- Job: closes the front of a 60 mm robot joint, clamps the output bearing's outer ring and carries the fixed limb part.
- Datum: the limb's face, depths behind it.
- Limb: six M3 screws on a 53 mm circle from 30°, two 3 mm dowels on it at 135° and 315°. Nothing of the ring or its screws may stand above this face.
- Turning parts inside: flange 37.2 mm, standing 0.8 mm out of the limb's face and stepping out to 39 mm at 2.2; lock ring 44 mm, from 2.4 to 5.0.
- Bearing outer ring: 51 mm outside, 46.8 bore, front face at 5.0, with a 47.2 x 50.8 x 0.2 mm shim on it.
- Barrel: 60 mm, face at 5.7; six M2 threads, 5.5 deep, on a 56 mm circle from 0°; two 2 mm dowels standing 3 high on 55.6 mm at 45° and 225°.
- Load: 25 N m from barrel to limb.
- Indoors, inside a shell; 5,000 a year.

The ring has to press on the bearing while clearing everything that turns. I turn it from 6061-T6 tube. A 38 mm bore leaves 0.4 mm round the flange. Behind a 2 mm lip, a 47 mm recess clears the lock ring by 1.5 mm around and 0.4 mm in front, and the flange's step by 0.2 mm. The land outside the recess bears on the shim.

The bearing's outer ring stands 0.7 mm out of the barrel, and the bore that goes over it is 51.2 mm, which clears it by 0.1 mm all round. A bore of the same 51 mm would leave no play, though the dowels already place the front ring, so it could jam before it seats.

M2 heads must stay below the limb's face, so six notches, 5 mm wide and 3.7 mm deep, open to the rim. They leave 2 mm of metal under each head.

The dowels carry 25 / 0.0556 = 450 N each. One sits in a round hole, the other in a radial slot of 2.02 x 2.4 mm, so the distance between them needn't be exact but both still take torque.

The M3 threads run through and open behind onto the shim, so limb screws may go in 4.5 mm at most.

The part in CadQuery (millimetres):

```python
"""Front ring."""

import cadquery as cq

OUTER_D = 60
BARREL_AT = 5.7
EDGE, LEAD_IN = 0.2, 0.3
RIM_PCD, RIM_SCREWS, NOTCH_W = 56, 6, 5
M2_CLEAR = 2.4
DOWEL_D, DOWEL_DEPTH, DOWEL_PCD = 2, 3.5, 55.6
RING_HOLE_ANGLE = 45
RING_SLOT_ANGLE = 225
RING_BORE, RING_EDGE, RING_NOTCH_DEPTH = 38, 0.4, 3.7
M3, MOUNT_DOWEL_D, RING_MOUTH_D = 3, 3, 3.6
RING_PCD, MOUNT_THREADS, MOUNT_THREAD_ANGLE, RING_DOWEL_ANGLE = 53, 6, 30, 135  # the limb's screws go 4.5 deep at most
RING_RECESS_D, RING_RECESS_AT, RING_DOWEL_DEPTH = 47, 2, 4
RING_SLOT_W, RING_SLOT_L = 2.02, 2.4  # the barrel's second dowel stands in a radial slot, so the distance between the two is free
MAIN_ROOM_D = 51.2  # clears the bearing's 51 mm outer ring, as the dowels alone place the front ring
MAIN_AT = 5
SHIM = (47.2, 50.8, 0.2)  # chosen from 0.1 to 0.4, so that the front ring nips the outer race by 0.02 as it seats
SHIM_AT = MAIN_AT - SHIM[2]


def front():
    return cq.Workplane("XY")


def behind():
    """The barrel side, facing down; angles run the other way round here."""
    return cq.Workplane(cq.Plane(origin=(0, 0, -BARREL_AT), xDir=(1, 0, 0), normal=(0, 0, -1)))


def on_circle(work, pcd, count, first=0):
    """Places on a pitch circle, each with its x axis pointing outward."""
    return work.polarArray(pcd / 2, first, 360, count)


def dowel_hole(spots, d, depth):
    """A reamed hole with a lead-in, at the current locations."""
    return spots.cskHole(d, d + 2 * EDGE, 90, depth)


def notch_sketch(z, width=NOTCH_W):
    """Screw-head notches that open to the rim."""
    return on_circle(front().workplane(offset=z), RIM_PCD - NOTCH_W + 2 * width, RIM_SCREWS).slot2D(2 * width, width)


def dowel_slot_sketch(offset):
    return on_circle(behind().workplane(offset=offset), DOWEL_PCD, 1, -RING_SLOT_ANGLE).slot2D(RING_SLOT_L, RING_SLOT_W)


ring = (
    cq.Workplane("XZ")
    .polyline([
        (RING_BORE / 2, -EDGE),
        (RING_BORE / 2 + EDGE, 0),
        (OUTER_D / 2 - RING_EDGE, 0),
        (OUTER_D / 2, -RING_EDGE),
        (OUTER_D / 2, EDGE - BARREL_AT),
        (OUTER_D / 2 - EDGE, -BARREL_AT),
        (MAIN_ROOM_D / 2 + LEAD_IN, -BARREL_AT),
        (MAIN_ROOM_D / 2, LEAD_IN - BARREL_AT),
        (MAIN_ROOM_D / 2, -SHIM_AT),
        (RING_RECESS_D / 2, -SHIM_AT),
        (RING_RECESS_D / 2, -RING_RECESS_AT),
        (RING_BORE / 2 + EDGE, -RING_RECESS_AT),
        (RING_BORE / 2, EDGE - RING_RECESS_AT),
    ])
    .close()
    .revolve(360, (0, 0, 0), (0, 1, 0))
    .cut(notch_sketch(0).extrude(-RING_NOTCH_DEPTH))
    .cut(notch_sketch(-EDGE).extrude(2 * EDGE, taper=-45))
)
ring = on_circle(ring.copyWorkplane(front()), RIM_PCD, RIM_SCREWS).hole(M2_CLEAR)
ring = on_circle(ring.copyWorkplane(front()), RING_PCD, MOUNT_THREADS, MOUNT_THREAD_ANGLE).cskHole(M3, RING_MOUTH_D, 90)
ring = dowel_hole(on_circle(ring.copyWorkplane(front()), RING_PCD, 2, RING_DOWEL_ANGLE), MOUNT_DOWEL_D, RING_DOWEL_DEPTH)
ring = dowel_hole(on_circle(ring.copyWorkplane(behind()), DOWEL_PCD, 1, -RING_HOLE_ANGLE), DOWEL_D, DOWEL_DEPTH)
ring = (
    ring
    .cut(dowel_slot_sketch(0).extrude(-DOWEL_DEPTH))
    .cut(dowel_slot_sketch(-EDGE).extrude(2 * EDGE, taper=-45))
)

result = ring
```
